This part joins the front cross tube of a transfer aid to one of its two posts, and so carries a caster's load into the frame.

Measure from the post's front face and the floor. The post is 40 deep, in stainless tube. The cross tube is 25 square, also stainless; its centre lies 47 ahead of that face, at height 138, and it runs across the aid past the post's inner side. A toe guard lies along that side up to height 115, and a plastic cover leaves 7 mm of room beside it.

In the worst case one caster carries 350 N, with about half of that along the floor. At this joint these become 560 N upward on the tube and 80 N m about the tube's own axis.

The aid is wiped with disinfectant. Make 600 a year, the same for left and right.

The load lies in a vertical plane beside the post, so a flat plate on the post's inner side takes it edgewise. Laser-cut 304 sheet, 4 thick, fits the 7 mm of room and welds to both stainless tubes.

A mouth open to the front takes the tube on three sides. It is 25.5 high, which leaves 0.5 of play, and reaches 19 along the tube's top and underside. The tube is thus located before welding, and the twist has two long edges to act on.

The plate runs from height 119, 4 above the toe guard, to 190. It laps the post by 32 and stops 8 short of its rear edge, which leaves a land for the weld.

Behind the mouth the plate is about 57 high. The moment there is 560 × 0.0125 + 80 = 87 N m, which gives 41 MPa. Being flat, one blank serves both sides.

The model, in build123d:

```python
"""Gusset. x is toward the rear, with the post's front face at x = -101; y is the height above the floor."""

from build123d import *

POST_Y = -81
POST_D = 40
BOW_SIDE = 25
BOW_Y = -148
BOW_Z = 138
GUSSET_T, GUSSET_TOP, GUSSET_JAW, GUSSET_PLAY = 4, 190, 6, 0.5
POST_FRONT = POST_Y - POST_D / 2


def outline(corners):
    """A face through corners (u, v) or (u, v, radius)."""
    with BuildSketch(mode=Mode.PRIVATE) as sketch:
        Polygon(*[corner[:2] for corner in corners], align=None)
        for u, v, *radius in corners:
            if radius:
                fillet(sketch.vertices().sort_by_distance((u, v, 0))[0], radius[0])
    face = sketch.sketch.face()
    return face if face.normal_at().Z > 0 else -face


def gusset_outline():
    """Its mouth takes the cross tube (BOW) on three sides."""
    back, front, high = BOW_Y + BOW_SIDE / 2, BOW_Y - BOW_SIDE / 2 + 6, BOW_Z + BOW_SIDE / 2
    under = high - BOW_SIDE - GUSSET_PLAY
    return outline([(POST_Y + 12, under - GUSSET_JAW, 3), (POST_Y + 12, GUSSET_TOP, 3), (POST_FRONT - 10, GUSSET_TOP, 10), (front, high + 14, 5),
                    (front, high), (back, high, 1), (back, under, 1), (front, under), (front, under - GUSSET_JAW, 3)])


with BuildPart() as gusset:
    with BuildSketch():
        add(gusset_outline())
    extrude(amount=GUSSET_T)

result = gusset.part
```
